- Free-running wheel of a light robot car, used on smooth indoor floors.
- Datum: the wheel's inner side, outward positive. Axis 21 mm above the floor.
- It turns on a separate plastic bush that runs on a 2.5 mm steel rod. The bush's stem is 4.88 mm in diameter and 9 mm long, pressed in from outside; its inner 5 mm narrow by 0.55° a side. Its ears, 7.2 × 1.2 × 1 mm, end at 17.2 mm.
- A 5 mm spacer on the rod bears against the inner side.
- A 29 mm trim disc, outer face at 18.6 mm, clips in by three 1 mm catches, 16° wide, hooking at 13.2 mm.
- Load: 15 N radial at worst; it also slides sideways when the car turns.
- Needed: 12,000 a year, two for each car.

Since the bush does the running, the wheel only has to hold it firmly and be light. The hub's bore is 4.8 mm, 0.08 mm under the stem, and narrows with the stem's own taper, so the press holds along its whole length. A shoulder at 8.2 mm stops the bush. A groove across the hub's end takes its ears and keeps it from turning.

Below the shoulder the hole is at least 3.5 mm, clear of the rod, so only the bush touches steel. The hub's inner end is 7.7 mm across and gives the spacer a flat ring to run against.

ABS suits the moulding: a hollow tyre about 1.5 mm thick, a 1.4 mm web and six ribs. Twenty lugs make the wheel 42 mm across. Being hard, they slide in turns without much drag. The web has three slots for the disc's catches.

The part in build123d (millimetres):

```python
"""Rear wheel."""

import math
from build123d import *

HANGING = (Align.CENTER, Align.CENTER, Align.MAX)
DRAFT, BORE_DRAFT = 1, 0.55
RUN_PLAY = 0.2
WHEEL_R = 21
WHEEL_WIDE = 18.6
TYRE_R, TYRE_INNER_R, TYRE_PARTING = 20.3, 18.8, 12.5
LUGS, LUG_WIDE, LUG_TOP, BLOCK_WIDE, BLOCK_FROM = 20, 3.4, 17.5, 4.8, 9.5
TREAD_RIBS, TREAD_RIB_FROM, TREAD_RIB_TO = 80, 5.5, 8.5
WEB_Z, WEB, WHEEL_RIBS = 13.2, 1.4, 6
FACE_R = 14.6
CATCHES = 3
CATCH_TURN = 90
CATCH_ARC = 16
BARB = 0.6
SKIRT_R = FACE_R - RUN_PLAY / 2
HUB_D = 8
HUB_TOP = 17.2
HUB_BORE, CAP_STEM, BUSH_STEM, EARS = 4.8, 4, 9, (7.2, 1.2, 1)
ROD_D = 2.5


def section(*points):
    """A half section (r, z) to be revolved about z."""
    with BuildSketch(Plane.XZ) as sketch:
        with BuildLine():
            Polyline(*points, close=True)
        make_face()
    return sketch.sketch


def drafted(diameter, z0, z1, sized_at=None):
    """A moulded bore or journal that narrows from z0 to z1. It has its diameter at z1, or at sized_at."""
    sized_at = z1 if sized_at is None else sized_at
    slope = math.copysign(math.tan(math.radians(BORE_DRAFT)), z0 - z1)
    return section((0, z0), *[(diameter / 2 + slope * (z - sized_at), z) for z in (z0, z1)], (0, z1))


def at_catches(half_section, arc, mode=Mode.ADD):
    """Revolves the section through that arc at each catch of the wheel's face."""
    for k in range(CATCHES):
        revolve(Rot(0, 0, CATCH_TURN + 360 * k / CATCHES - arc / 2) * half_section, revolution_arc=arc, mode=mode)


def wheel_body(hub_from):
    """The hollow tyre with its web, ribs and a solid hub."""
    floor, lean = WEB_Z + WEB, math.tan(math.radians(DRAFT))
    with BuildPart() as wheel:
        with BuildSketch(Plane.XZ):
            with BuildLine():
                RadiusArc((TYRE_R - 0.7, 0), (TYRE_R - 0.1, 1), -1.2)
                Polyline((TYRE_R - 0.1, 1), (TYRE_R, TREAD_RIB_TO), (TYRE_R + 0.3, TREAD_RIB_TO), (TYRE_R + 0.35, TYRE_PARTING))
                RadiusArc((TYRE_R + 0.35, TYRE_PARTING), (FACE_R + 2.2, 16.7), -4.6)
                Polyline((FACE_R + 2.2, 16.7), (FACE_R + 1.7, 16.7), (FACE_R + 1.5, WHEEL_WIDE - 0.6), (FACE_R + BARB, WHEEL_WIDE - 0.6),
                         (FACE_R + 0.5, HUB_TOP), (FACE_R + 0.05, HUB_TOP - 0.5), (FACE_R, floor),
                         (HUB_D / 2, floor), (HUB_D / 2 - 0.2, HUB_TOP), (0, HUB_TOP), (0, hub_from),
                         (HUB_D / 2 - (WEB_Z - hub_from) * lean * 0.6, hub_from), (HUB_D / 2, WEB_Z), (FACE_R + 1.3, WEB_Z), (FACE_R + 1.6, 15),
                         (FACE_R + 2.2, 15))
                RadiusArc((FACE_R + 2.2, 15), (TYRE_INNER_R - 0.15, TYRE_PARTING), 3)
                Polyline((TYRE_INNER_R - 0.15, TYRE_PARTING), (TYRE_INNER_R, 0), (TYRE_R - 0.7, 0))
            make_face()
        revolve()
        # Slots in the web for the face's catches
        slot = (SKIRT_R - 1.9, SKIRT_R + 0.05)
        at_catches(section(*[(r, WEB_Z - 1) for r in slot], *[(r, floor + 1) for r in reversed(slot)]), CATCH_ARC + 2, Mode.SUBTRACT)
        # Ribs under the web, from the hub outward
        with BuildSketch(Plane.XY.offset(WEB_Z)):
            with PolarLocations((FACE_R + HUB_D / 2) / 2, WHEEL_RIBS):
                Rectangle(FACE_R - HUB_D / 2 + 1, 1.1)
        extrude(amount=-3, taper=DRAFT)
        with Locations((0, 0, HUB_TOP)):
            Box(HUB_D + 1, EARS[1] + RUN_PLAY, EARS[2], align=HANGING, mode=Mode.SUBTRACT)  # takes the ears of the bush
    return wheel.part


def tread_pitch():
    """One shoulder lug, the low block behind it and its share of the ribbed band."""
    shoulder = TYRE_PARTING + 2.7
    with BuildPart() as tread:
        with BuildSketch(Plane.XY.offset(TYRE_PARTING)):
            with Locations((WHEEL_R - 0.9, 0)):
                Rectangle(1.8, LUG_WIDE)
        extrude(amount=shoulder - TYRE_PARTING, taper=DRAFT)
        with BuildSketch(Plane.XY.offset(shoulder - 0.1)):
            with Locations((WHEEL_R - 1.65, 0)):
                Rectangle(3, LUG_WIDE - 0.3)
        extrude(amount=LUG_TOP - shoulder + 0.1, taper=8)
        with BuildSketch(Plane.XY.offset(TYRE_PARTING)):
            with Locations((WHEEL_R - 0.7, 0)):
                Rectangle(1.4, BLOCK_WIDE)
        extrude(amount=BLOCK_FROM - TYRE_PARTING, taper=DRAFT)
        with BuildSketch(Plane.XY.offset(TREAD_RIB_TO)):
            with PolarLocations(TYRE_R, TREAD_RIBS // LUGS, angular_range=360 / LUGS):
                Rectangle(0.5, 0.8)
        extrude(amount=TREAD_RIB_FROM - TREAD_RIB_TO, taper=DRAFT)
    return tread.part


def hub_bore(bottom):
    """The seat of the bush: a lead-in, a parallel part, and below it a part that narrows with the stem."""
    r, seat = HUB_BORE / 2, HUB_TOP - CAP_STEM
    return section((0, seat), (r, seat), (r, HUB_TOP - 0.3), (r + 0.3, HUB_TOP), (0, HUB_TOP)) + drafted(HUB_BORE, seat, bottom, seat)


seat = HUB_TOP - BUSH_STEM
with BuildPart() as wheel:
    add(wheel_body(0))
    revolve(hub_bore(seat), mode=Mode.SUBTRACT)
    revolve(drafted(ROD_D + 1, 0, seat), mode=Mode.SUBTRACT)
    with PolarLocations(0, LUGS):
        add(tread_pitch())

result = wheel.part
```
